Design the anchor for one of the four eye bolts by which a crane lifts a switchboard cabinet of up to 400 kg.

- It sits in the top of a short upright steel stub, a C section of 2 mm sheet. Inside, the stub is 46 wide and 21 deep from web to lips.
- The stub ends flush under a roof sheet 1.5 thick, which has a 13 mm hole for the bolt.
- The bolt's axis is upright, in the middle of the stub's width and 10 from the web's inner face.
- Eye bolt: DIN 580 M12, with a shank 20.5 long. It may also be screwed in with the roof off.
- Load: two of the four eyes may take everything, so 400 x 9.81/2 = 1,962 N on one.
- The stub is painted after assembly.
- Yearly need: 3,200.

The stub is hollow on the bolt's axis and offers it no thread, so it gets a solid block: 25 x 20 x 35, sawn from S235 flat bar, which welds readily to the stub.

The depth of 20 centres the thread 10 from the web and leaves 1 to the lips. The width of 25 leaves 10.5 at each side inside the stub, as room for the fillet welds.

The thread is 21 deep, so the 20.5 shank does not bottom even with the roof off. With the roof on, 19 engages. If only half of that thread bore, its shear stress would be 1,962/(π x 12 x 19 x 0.5) = 5.5 MPa. The 10.2 core hole runs to 27, which gives the tap 6 of lead, and its point still ends inside the 35 height.

Hole and thread are cut after welding, so that weld distortion cannot shift them from the roof's hole.

The model, in FreeCAD:

```python
"""Lifting block. Fillet-welded in the top of a roof stub; an eye bolt is screwed in through the roof for transport."""

import FreeCAD as App
import Part
from FreeCAD import Vector

LIFTING_BLOCK, EYE_THREAD, EYE_CORE = (25, 20, 35), (12, 21), (10.2, 27)  # for an eye bolt DIN 580 M12
DRILL_POINT = 0.3  # length of the cone, in diameters


def blind_hole(diameter, depth, mouth, way):
    """A drilled hole with its cone."""
    radius = diameter / 2
    shaft = Part.makeCylinder(radius, depth, mouth, way)
    point = Part.makeCone(radius, 0, DRILL_POINT * diameter, mouth + way * depth, way)
    return shaft.fuse(point)


wide, deep, high = LIFTING_BLOCK
block = Part.makeBox(wide, deep, high, Vector(-wide / 2, -deep / 2, -high))
block = block.cut(blind_hole(*EYE_CORE, Vector(0, 0, 0), Vector(0, 0, -1)))
block = block.cut(Part.makeCylinder(EYE_THREAD[0] / 2, EYE_THREAD[1], Vector(0, 0, -EYE_THREAD[1])))

result = block
Part.show(result)
```
